A small servo's motor delivers 3.4 mN m at stall and up to 10,200 rpm, and this pinion passes it to a 51-tooth plastic wheel of module 0.3 and 20° pressure angle, 9.1 mm away, at a ratio of 5.1:1.
Measured from the motor's mounting face, the pilot ends at 1 mm, the wheel's teeth lie from 1.4 to 2.4 mm with 0.2 mm of upward end play, the shaft ends at 2.8 mm, and the surrounding room is 4.2 mm in diameter with its roof at 3.05 mm.
The shaft measures 1.490 to 1.495 mm and is plain; the wheel's teeth are thinned to give all the backlash, and its profile shift can follow the pinion's. Yearly need: 100,000.

A ratio of 5.1 to a 51-tooth wheel means ten teeth. The tooth force is small, 3.4 mN m / 1.49 mm = 2.3 N. The difficulty is holding on to a plain 1.5 mm shaft with little material between bore and tooth roots. Brass does that where a plastic hub would creep loose, and it turns and hobs cleanly.

The bore is broached to 1.49 H6, so it is at most 0.005 mm tight and the brass stays elastic. Retaining compound takes the torque. A countersink at the lower end leads the shaft in.

Ten standard teeth would be undercut, so the profile is shifted outward by 0.4 module, which brings the tips to 3.84 mm, inside the 4.2 mm room. The length of 1.6 mm runs from 1.2 to 2.8 mm above the motor face. It clears the pilot and covers the wheel's full width wherever its end play puts it.

CAD program (CadQuery, mm):

```python
"""Motor pinion. z = 0 is its lower end, 1.2 mm above the motor's mounting face; z points away from the motor."""

import math
import cadquery as cq

module, count, shift, thinning = 0.3, 10, 0.4, 0
PRESSURE_ANGLE, FLANK_DEPTH = 20, 0.8  # so many modules down, the flanks run into a fully rounded root
PIN_LEAD_IN = 0.15
PINION_L = 1.6
PINION_BORE = 1.49


def at(r, angle):
    return r * math.cos(angle), r * math.sin(angle)


def teeth(mate):
    """Involute outline of the pinion. Toward its mate (degrees) it has a gap."""
    alpha, pitch = math.radians(PRESSURE_ANGLE), 2 * math.pi / count
    base = module * count / 2 * math.cos(alpha)
    foot, tip = module * (count / 2 - FLANK_DEPTH + shift), module * (count / 2 + 1 + shift)
    half = (math.pi / 2 + 2 * shift * math.tan(alpha) - thinning / module) / count + math.tan(alpha) - alpha
    last = math.sqrt((tip / base) ** 2 - 1)
    rolls = [last * k / 4 for k in range(5)]
    flank = [(base * math.hypot(1, roll), half - roll + math.atan(roll)) for roll in rolls]

    start = math.radians(mate) + pitch / 2
    outline = cq.Workplane("XY").moveTo(*at(foot, start - half))
    for k in range(count):
        turn = start + k * pitch
        rising = [at(r, turn - angle) for r, angle in flank]
        falling = [at(r, turn + angle) for r, angle in reversed(flank)]
        outline = (
            outline.lineTo(*rising[0])
            .spline(rising[1:], includeCurrent=True)
            .threePointArc(at(tip, turn), falling[0])
            .spline(falling[1:], includeCurrent=True)
            .lineTo(*at(foot, turn + half))
            .tangentArcPoint(at(foot, turn + pitch - half), relative=False)
        )
    return outline.close()


result = (
    teeth(180)
    .extrude(PINION_L)
    .faces("<Z")
    .workplane(origin=(0, 0, 0))
    .cskHole(PINION_BORE, PINION_BORE + 2 * PIN_LEAD_IN, 90)
)
```
